- Shows staff at an open cabinet whether a switch is open or closed, read against a red pointer. No supply, no lamp.
- Datum: the switch shaft's axis seen from the front (x right, y up), and the front face of a fixed post.
- The pointer swings on the left of the axis, from 20° below the horizontal (open) to 20° above (closed). Its tip points inward, 68 mm from the axis. Its back runs 122 mm in front of the post's face.
- The pointer's arm is 30 mm wide and passes 102 mm from the axis; stay inside it.
- The post offers two M6 threads at (−35, 60) and (−35, 76).
- Wires run up to 40 mm in front of the post, below y = 45.
- Must stay legible for decades. 200 a year.

The marks must lie close behind the pointer, but the post is 122 further back. One strip of sheet folded to a Z bridges this: a foot on the post, a shelf that leads forward above the wires, and a face that hangs down.

DC01 sheet of 2 is laser cut, folded twice and painted white. The face stands 118 in front of the post, so the pointer passes with 4 to spare. It is 64 wide and 88 high, and stays inside the pointer's arm: its furthest corner is 95 from the axis. The foot's outer corner lies 117 out, but above the arm's swing; the closed arm passes the sheet's left edge with over 7 to spare.

The marks are cut through the sheet, so they cannot fade or peel: a round hole of 16 for open and an upright bar of 5 × 20 for closed. Both lie 56 from the axis, just inside the pointer's tip, at the two ends of its swing. Two holes of 6.6 in the foot take the M6 screws.

The model, in build123d:

```python
"""Position dial. Folded to a Z, so that its face stands close behind the pointer and its shelf passes above the wires."""

from math import cos, dist, radians, sin
from build123d import *

def polar(radius, angle, centre=(0, 0)):
    return centre[0] + radius * cos(radians(angle)), centre[1] + radius * sin(radians(angle))


SHEET_T = 2
SWING = 40
PIVOT_Z = 740
OUTPUT = (1120, PIVOT_Z)
POSITION_DIAL, DIAL_OUT, DIAL_FOOT, DIAL_SCREW_Z = (-82, -18, -40, 48), 118, 36, (800, 816)  # its face, from the output shaft; before the panel's post
MARK_R, OPEN_MARK, CLOSED_MARK = 56, 16, (5, 20)  # pierced: a round for open, a bar for closed
PANEL_AT = (1255, -220, 500)
PANEL_POST_X = 170
CLEARANCE = {4: 4.5, 5: 5.5, 6: 6.6, 8: 9, 10: 11, 12: 13.5, 16: 17.5}
CUT = Mode.SUBTRACT
CENTRE = [(0, 0)]


def outline(points, plane=Plane.XY):
    """A closed sketch through (u, v), or (u, v, radius) where the corner is rounded."""
    with BuildSketch(plane) as sketch:
        Polygon(*[point[:2] for point in points], align=None)
        for radius in sorted({point[2] for point in points if len(point) == 3}):
            rounded = [point[:2] for point in points if point[2:] == (radius,)]
            fillet([v for v in sketch.vertices() if any(dist((v.X, v.Y), point) < 0.001 for point in rounded)], radius)
    return sketch.sketch


def prism(points, start, end, plane=Plane.XY, mode=Mode.ADD):
    extrude(outline(points, plane.offset(start)), end - start, dir=plane.z_dir, mode=mode)


def slots(size, start, end, at=CENTRE, plane=Plane.XY):
    with BuildSketch(plane.offset(start)) as sketch, Locations(*at):
        Rectangle(*size)
    extrude(sketch.sketch, end - start, dir=plane.z_dir, mode=CUT)


def boss(diameter, start, end, at=CENTRE, plane=Plane.XY, mode=Mode.ADD):
    with BuildSketch(plane.offset(start)) as sketch, Locations(*at):
        Circle(diameter / 2)
    extrude(sketch.sketch, end - start, dir=plane.z_dir, mode=mode)


def bore(diameter, start, end, at=CENTRE, plane=Plane.XY):
    boss(diameter, start, end, at, plane, CUT)


FLAG_ANGLE = 180 + SWING / 2
DIAL_SCREWS = [(PANEL_AT[0] - PANEL_POST_X - OUTPUT[0], z - OUTPUT[1]) for z in DIAL_SCREW_Z]
DIAL_MARKS = [polar(MARK_R, FLAG_ANGLE - turn) for turn in (0, SWING)]

(left, right, low, top), t = POSITION_DIAL, SHEET_T
with BuildPart() as piece:
    prism([(top + DIAL_FOOT, 0), (top + DIAL_FOOT, t), (top, t, t), (top, DIAL_OUT, 2 * t), (low, DIAL_OUT), (low, DIAL_OUT - t), (top - t, DIAL_OUT - t, t), (top - t, 0, 2 * t)],
          left, right, Plane.YZ)
    bore(CLEARANCE[6], 0, t, DIAL_SCREWS)
    bore(OPEN_MARK, DIAL_OUT - t, DIAL_OUT, DIAL_MARKS[:1])
    slots(CLOSED_MARK, DIAL_OUT - t, DIAL_OUT, DIAL_MARKS[1:])

result = piece.part
```
